The turner tightens a lathe chuck with a loose T-key. This is its upright part, which joins the crossbar to the chuck.
- Socket in the chuck: 11 mm square, 13 mm deep, with a 45° mouth 16.5 mm across. Its outer end is 98 mm from the chuck's axis.
- Crossbar: 12 mm in diameter, 360 mm long, gripped at its middle and at right angles to the shank.
- Jaws: they lie 45° to either side of the socket and stand out as far as 122 mm from the chuck's axis. The chuck's rim is at 100 mm. The crossbar must sweep clear of both with room for knuckles.
- Torque: 160 N m, either way, 3,000 times.
- It is dropped, oily and handled all day.
- Make 2,000 a year.

Torsion in the square settles the steel. At 10.85 mm across flats, 160 N m gives 160,000 / (0.208 × 10.85³) = about 600 MPa of shear, too much for a plain carbon steel left soft. I take 42CrMo4 hardened to 46 HRC.

The shank is turned and the four flats are milled. They run out in a 5 mm radius, so the square has no sharp step where it meets the 14 mm neck. The square is 0.15 mm under the socket for easy entry, and its corners are cut back to 14 mm across.

Above the neck the shank widens to 22 mm, leaving 5 mm of steel on each side of the crossbar's hole. The hole is honed to 11.98 mm after hardening, which grips the bar by 0.02 mm. It sits 104 mm from the tip. With the key home, the bar's axis is 189 mm from the chuck's axis, so the bar passes 83 mm outside the rim and further still from the jaws. Blackening slows rust.

Nothing pushes a plain key out of its 13 mm deep socket, so it can be left there, and a lathe started then flings it out. The shank therefore has a groove 2.2 mm wide and 20 mm in diameter, 36 mm from the tip, which holds the narrowed end coil of an ejector spring. The spring is of 2 mm wire, 22.6 mm inside, with a rate of 2 N/mm, and when free it reaches 5 mm past the tip. It bears on the 28 mm end face round the socket and still pushes with 10 N as the tip comes out, against the 6 N that shank and crossbar weigh. With the key home it pushes with 36 N, and its 7.5 coils, 15 mm when stacked, have 24 mm of room. The groove alone pushes nothing out, so I ask the chuck's designer to add this spring to the parts list and to let no key go out without it.

CAD program (build123d, mm):

```python
"""Key shank. z runs from the tip, which is 85 mm from the chuck's axis with the key home, outward to the crossbar."""

from build123d import *

KEY_SQUARE = 11
KEY_PLAY, KEY_TIP_D, KEY_TIP_L, KEY_NECK_L, KEY_D, KEY_L = 0.15, 14, 15, 25, 22, 120
HANDLE_D = 12
HANDLE_AT = 104
HANDLE_TIGHT = 0.02
KEY_CHAMFER = 1
SPRING_GROOVE_AT, SPRING_GROOVE_W, SPRING_GROOVE_D = 36, 2.2, 20  # holds the end coil of the spring that ejects the key


def turned(profile):
    with BuildPart() as part:
        with BuildSketch(Plane.XZ):
            with BuildLine():
                Polyline(profile, close=True)
            make_face()
        revolve(axis=Axis.Z)
    return part.part


KEY_FLAT, KEY_RUNOUT_R = (KEY_SQUARE - KEY_PLAY) / 2, 5
KEY_PROFILE = [(KEY_TIP_D / 2 - KEY_CHAMFER, 0), (KEY_TIP_D / 2, KEY_CHAMFER), (KEY_TIP_D / 2, KEY_NECK_L), (KEY_D / 2, KEY_NECK_L + KEY_D - KEY_TIP_D),
               (KEY_D / 2, SPRING_GROOVE_AT - SPRING_GROOVE_W / 2), (SPRING_GROOVE_D / 2, SPRING_GROOVE_AT - SPRING_GROOVE_W / 2),
               (SPRING_GROOVE_D / 2, SPRING_GROOVE_AT + SPRING_GROOVE_W / 2), (KEY_D / 2, SPRING_GROOVE_AT + SPRING_GROOVE_W / 2),
               (KEY_D / 2, KEY_L - KEY_CHAMFER), (KEY_D / 2 - KEY_CHAMFER, KEY_L)]

with BuildPart() as shank:
    add(turned([(0, 0), *KEY_PROFILE, (0, KEY_L)]))
    # The four flats of the square run out in a radius
    with BuildSketch(Plane.XZ, Plane.YZ):
        with GridLocations(2 * (KEY_FLAT + KEY_RUNOUT_R), 0, 2, 1):
            SlotCenterPoint((0, 0), (0, KEY_TIP_L), 2 * KEY_RUNOUT_R)
    extrude(amount=KEY_D, both=True, mode=Mode.SUBTRACT)
    with Locations((0, 0, HANDLE_AT)):
        Cylinder((HANDLE_D - HANDLE_TIGHT) / 2, 2 * KEY_D, rotation=(0, 90, 0), mode=Mode.SUBTRACT)

result = shank.part
```
